Inside an air cylinder, this part holds the rod's seal and guide bush and is the piston's front stop. Depths run from the inner face of the housing's front wall. The housing's seat is 35 mm across, flares to 36 mm from 7.8 mm on, and ends at a shoulder 9 mm deep; beyond it there is room 41.2 mm across, but the part comes in from the rear through a 40 mm bore. The seal, 4.5 mm long, sits in a 22 mm diameter that ends at 4.8 mm; its first 1.2 mm are a rim 23.2 mm across, with two lugs 3 mm wide and 27 mm over both. The bush, 24.04 mm across and 7 mm long, follows from the rear, with keys 2.9 mm wide and 26.9 mm over both. The piston stops at 12 mm. An M4 screw, 2.7 mm deep, brings a 2.5 mm dog to 16 mm from the axis. The bush's keys lie in line with this screw, the seal's lugs at right angles to it. An O-ring, 32.5 x 1.5 mm, seals the outside. Loads are 0.44 N m, 15 bar and 10 kN blows. Yearly need: 10,000.

Thrust and torque take separate ways out of this part. Thrust goes through a flange, 39 mm across and 3 mm thick, onto the housing's shoulder. Around its root the blow shears π × 35 × 3, or 330 mm², at 30 MPa, and a 0.5 mm radius there eases the bending. Torque goes into the screw's dog through a slot 2.6 mm wide. The slot is 3.1 mm long, so the dog never takes thrust.

It is turned from 6061 bar with both seats in one chucking, which keeps bush and seal on one axis. Keyways, lug notches and slot are milled, and the part is anodised. The O-ring groove lies between the screw's hole and the flare of the seat, the only plain stretch there is. The front end stands 0.2 mm clear of the wall, so that the flange always bears first. The bush sits 0.2 mm under the stop face, where the piston can't strike it.

CAD program (FreeCAD, mm):

```python
"""Collar.

Its axis is z, with its front end at z = 0, 0.2 mm behind the inner face of the housing's front wall, and its rear toward -z.
The "front face" in the comments, from which SCREW_Z counts too, is the housing's outer one, 2 mm before that inner face.
"""

import FreeCAD as App
import Part
from FreeCAD import Vector

EDGE = 0.3  # lead-in of seats and spigots
LEAD = 1.2  # length of the cones that seals and the bush pass
FLARE = 0.5  # a side: these cones open wider than the seals that enter them
SIDES = 48
GLAND_DEPTH = 1.2
GLAND_W = 2
FRONT_WALL = 2
SEAL_D = 22
SEAL_L = 4.5
SEAL_ROOM = SEAL_L + 0.3  # from the front wall to the bush
SEAL_RIM = 1.2  # the wider part of the heel, with two lugs that clock the seal
BUSH_D = 24
BUSH_L = 7
BUSH_AT = FRONT_WALL + SEAL_ROOM  # under the front face
BUSH_SUNK = 0.2  # under the collar's stop face, so that the piston never strikes it
KEY_W = 3
KEY_SPAN = BUSH_D + KEY_W
COLLAR_D = 35
SEAT_PLAY = 0.1  # on the diameter, before anodising
COLLAR_AT = FRONT_WALL + 0.2  # under the front face; it stands clear of the wall
COLLAR_END = BUSH_AT + BUSH_L + BUSH_SUNK
COLLAR_L = COLLAR_END - COLLAR_AT
COLLAR_FLANGE_D = 39
COLLAR_FLANGE = 3
COLLAR_ROOT_R = 0.5  # the blow at the front stop bends the flange about this root
COLLAR_GLAND_AT = 5.2  # from its own front; the O-ring stops short of the set screw's hole
SCREW_L = 8
DOG_D = 2.5
DOG_L = 2
SCREW_Z = -4.7
SCREW_TOP = SIDES / 2
LOCATOR_FLOOR = SCREW_TOP - SCREW_L  # from the axis; the dog is tightened on it with 0.7 N m
LOCATOR_W = DOG_D + 0.1
LOCATOR_L = DOG_D + 0.6  # along the axis, so that no thrust reaches the screw


def half_section(*points):
    """A face to revolve about z, through (radius, z) points."""
    return Part.Face(Part.makePolygon([Vector(x, 0, z) for x, z in points + points[:1]]))


def groove(inner_d, outer_d, top, width):
    """The section of a square groove from z = top downward."""
    return half_section((inner_d / 2, top), (outer_d / 2, top), (outer_d / 2, top - width), (inner_d / 2, top - width))


def slot(length, width):
    """A face with round ends, centred on the origin, its overall length along x."""
    end_r = width / 2
    c = length / 2 - end_r
    return Part.Face(Part.Wire([
        Part.LineSegment(Vector(-c, -end_r, 0), Vector(c, -end_r, 0)).toShape(),
        Part.Arc(Vector(c, -end_r, 0), Vector(c + end_r, 0, 0), Vector(c, end_r, 0)).toShape(),
        Part.LineSegment(Vector(c, end_r, 0), Vector(-c, end_r, 0)).toShape(),
        Part.Arc(Vector(-c, end_r, 0), Vector(-c - end_r, 0, 0), Vector(-c, -end_r, 0)).toShape(),
    ]))


origin, x_axis, y_axis, z_axis = Vector(0, 0, 0), Vector(1, 0, 0), Vector(0, 1, 0), Vector(0, 0, 1)
r, flange, seal, bush = (COLLAR_D - SEAT_PLAY) / 2, COLLAR_FLANGE_D / 2, SEAL_D / 2, BUSH_D / 2
shoulder, bush_stop = COLLAR_FLANGE - COLLAR_L, COLLAR_AT - BUSH_AT
collar = half_section(
    (seal + FLARE, 0), (r - EDGE, 0), (r, -EDGE), (r, shoulder),
    (flange, shoulder), (flange, EDGE - COLLAR_L), (flange - EDGE, -COLLAR_L),
    (bush + EDGE, -COLLAR_L), (bush, LEAD - COLLAR_L), (bush, bush_stop),
    (seal, bush_stop), (seal, -SEAL_RIM - LEAD), (seal + FLARE, -SEAL_RIM)).revolve(origin, z_axis, 360)
root = [e for e in collar.Edges if isinstance(e.Curve, Part.Circle)
        and abs(e.Curve.Radius - r) < 1e-5 and abs(e.Curve.Center.z - shoulder) < 1e-5]
collar = collar.makeFillet(COLLAR_ROOT_R, root)
collar = collar.cut(groove(COLLAR_D - 2 * GLAND_DEPTH, COLLAR_D, -COLLAR_GLAND_AT, GLAND_W).revolve(origin, z_axis, 360))

# Keyways for the bush, and notches for the seal's lugs
keyways = slot(KEY_SPAN, KEY_W).translated(Vector(0, 0, bush_stop)).extrude(z_axis * -COLLAR_L)
notches = slot(KEY_SPAN, KEY_W).rotated(origin, z_axis, 90).extrude(z_axis * -SEAL_RIM)
collar = collar.cut(keyways).cut(notches)

# Slot for the set screw's dog
locator = slot(LOCATOR_L, LOCATOR_W).rotated(origin, y_axis, 90)
locator = locator.translated(Vector(LOCATOR_FLOOR, 0, SCREW_Z + COLLAR_AT)).extrude(x_axis * DOG_L)
collar = collar.cut(locator)

result = collar.removeSplitter()
Part.show(result)
```
